Each comb fork of a sheet loader slides on two arms. Distances run inward from the arm's outer end, heights up from its underside.

- The underside rests on a riser plate from 1 to 71 mm.
- The top carries a size 25 rail, its seat at height 69 mm: 22 M6 screws at 60 mm pitch, first at 76 mm. They reach 7 mm below the seat.
- A stop dog sits on top, held by M8 screws at 1393 and 1415 mm; it extends to 1426 mm.
- A chain lug bears on one side, held by two M6 screws right through the arm, at 1360 and 1382 mm, height 53 mm.
- Room: 60 mm wide, 1550 mm long
- Worst bending: 1.15 kN m beside the riser
- Both arms' rails must lie in one plane.
- 120 a year

The arm is a beam that must also hold threads, so the wall matters more than the outline. A 50 x 70 x 6 mm tube in S355, sawn to 1507 mm, fits the room. Facing takes 1 mm off the top, which brings the seat to 69 mm and leaves 5 mm of wall for the M6 and M8 threads.

Beside the riser, with the top faced and a rail hole in it, the section modulus is about 18,500 mm³. Bending of 1.15 kN m gives 62 MPa.

The top is faced only after welding, together with the other arm's, so both rails lie in one plane. Rail and dog holes are tapped in the same setting.

The lug's screws pass through 6.6 mm holes in both side walls, 16 mm below the seat and so clear of the rail screws. The inner end runs 81 mm past the dog.

The model, in CadQuery:

```python
"""Far fork arm. The origin is at mid-length and at the raw tube's mid-height: the outer end is at x = 753.5, the underside at z = -35."""

import cadquery as cq

FORK_TUBE = (80, 100, 3)
ARM_TUBE = (50, 70, 6)
TINE_TUBE = (30, 30, 2)
CORNER = 1.5  # outer corner radius of a tube, in walls
LID_T = 4
CLEAR = {5: 5.5, 6: 6.6, 8: 9, 10: 11, 12: 13.5, 14: 15.5, 16: 17.5, 20: 24}  # clearance holes
RAIL_25 = (23, 22, 16.6, 60, 6, 11, 9)
GUIDE_Y = 425
FORK_BUFFER = (30, 10, 6, 6)
FORK_BACK = 1770
FORK_OVERRUN = 10
TINE_Z = 1277
FORK_Z = TINE_Z + TINE_TUBE[1]
RISER_PLATE, ARM_SKIM = (200, 70, 20), 1  # the arms' tops are faced together after welding
ARM_Z = FORK_Z + FORK_TUBE[1] + RISER_PLATE[2]
ARM_MID, ARM_TOP = ARM_Z + ARM_TUBE[1] / 2, ARM_Z + ARM_TUBE[1] - ARM_SKIM
ARM_L = 1507
FORK_RAIL_L, FORK_RAIL_Y = 1280, 1060
DOG_SCREWS = (32, 54)
FORK_DOG_Y = GUIDE_Y - FORK_BUFFER[1] - FORK_OVERRUN
ARM_Y = FORK_BACK - LID_T - ARM_L / 2
FORK_SHAFT_Z = 1472
FORK_LUG_Y = 395
FORK_LUG_SCREWS = 22
FORK_LUG_SCREW_Z = 8
BOTH = (-1, 1)


def row(count, pitch, middle=0):
    return [middle + (k - (count - 1) / 2) * pitch for k in range(count)]


def pitched(length, pitch, end=10):
    """Hole places along a rail, a rack or their seats."""
    return row(int((length - 2 * end) // pitch) + 1, pitch)


def tube(section, length):
    """A hollow section along x, centred."""
    w, h, wall = section
    bore = (
        cq.Workplane("XY")
        .box(length, w - 2 * wall, h - 2 * wall)
        .edges("|X")
        .fillet((CORNER - 1) * wall)
    )
    return cq.Workplane("XY").box(length, w, h).edges("|X").fillet(CORNER * wall).cut(bore)


k = 0

w, h, wall = ARM_TUBE
z, top = FORK_SHAFT_Z + (1 - 2 * k) * FORK_LUG_SCREW_Z - ARM_MID, ARM_TOP - ARM_MID

skim = cq.Workplane("XY", origin=(0, 0, top)).box(
    ARM_L + 2, w + 2, ARM_SKIM + 1, centered=(True, True, False)
)
rail_holes = (
    cq.Workplane("XY", origin=(0, 0, top))
    .pushPoints([(FORK_RAIL_Y - ARM_Y + x, 0) for x in pitched(FORK_RAIL_L, RAIL_25[3])])
    .circle(6 / 2)
    .extrude(-wall)
)
dog_holes = (
    cq.Workplane("XY", origin=(0, 0, top))
    .pushPoints([(FORK_DOG_Y - ARM_Y - x, 0) for x in DOG_SCREWS])
    .circle(8 / 2)
    .extrude(-wall)
)
lug_holes = (
    cq.Workplane("XZ")
    .pushPoints([(FORK_LUG_Y - ARM_Y + j * FORK_LUG_SCREWS / 2, z) for j in BOTH])
    .circle(CLEAR[6] / 2)
    .extrude(w / 2, both=True)
)

arm = tube(ARM_TUBE, ARM_L).cut(skim).cut(rail_holes).cut(dog_holes).cut(lug_holes)

result = arm
```
